- Anchors two cables where they enter a cabinet door near its hinge, and covers the opening through which their plugs pass.
- Opening in the door's steel inner frame: 28 wide x 30 high. Datum: its centre, with x towards the hinge.
- Cables enter at x = 3, 8 mm above and below centre. Each is held by a snap-in strain relief bush for an 11 mm hole in 1.5 mm sheet.
- The frame has M4 threads at x = -26, 8 mm above and below centre.
- The frame's edge is about 23 mm from the datum on the hinge side.
- The shut door leaves 16 mm to the cabinet.
- The cables flex at every opening. The cover must come off to reach the plugs.
- The same opening on the door's other side is covered too, with its holes plugged.
- 4,000 a year.

The bushes need 1.5 mm sheet, so that is the thickness. It is also stiff enough to be held from one side only, which matters because the hinge side has no room for screws. Both M4 screws therefore sit together on the far side, in 4.5 mm holes.

The plate is 54 x 40 mm. It overlaps the opening by 5 mm above and below and 6 mm towards the hinge, and stays inside the frame's edge. Two 11 mm holes at 16 mm centres leave a 5 mm web between the bushes.

The holes are symmetrical about the horizontal centreline, so the same plate, turned half round, fits the other side of the door. Corners are rounded to 3 mm, as hands and cables pass here. The part is laser cut from galvanised sheet and tumbled to take off the burr. It has no bends and needs no paint.

The part in CadQuery (millimetres):

```python
"""Cable plate.

The origin is the plate's centre, 7 mm from the opening's centre on the side away from the hinge; x points towards the hinge.
LOOM_X and PASS_X are measured from the middle of the door's width.
"""

import cadquery as cq

T_FRAME = 1.5
LOOM_X, LOOM_PITCH, BUSH_D = 288, 16, 11  # two cables cross beside the hinge, on either hand
PASS_X = 278
PLATE_W = 54
PLATE_H = 40

PLATE_SCREWS = [(-19, y) for y in (-LOOM_PITCH / 2, LOOM_PITCH / 2)]
BUSHES = [(LOOM_X - PASS_X, y) for y in (-LOOM_PITCH / 2, LOOM_PITCH / 2)]

plate = (
    cq.Workplane("XY")
    .rect(PLATE_W, PLATE_H)
    .extrude(T_FRAME)
    .edges("|Z")
    .fillet(3)
)
plate = plate.cut(cq.Workplane("XY").pushPoints(BUSHES).circle(BUSH_D / 2).extrude(T_FRAME))
plate = plate.cut(cq.Workplane("XY").pushPoints(PLATE_SCREWS).circle(4.5 / 2).extrude(T_FRAME))

result = plate
```
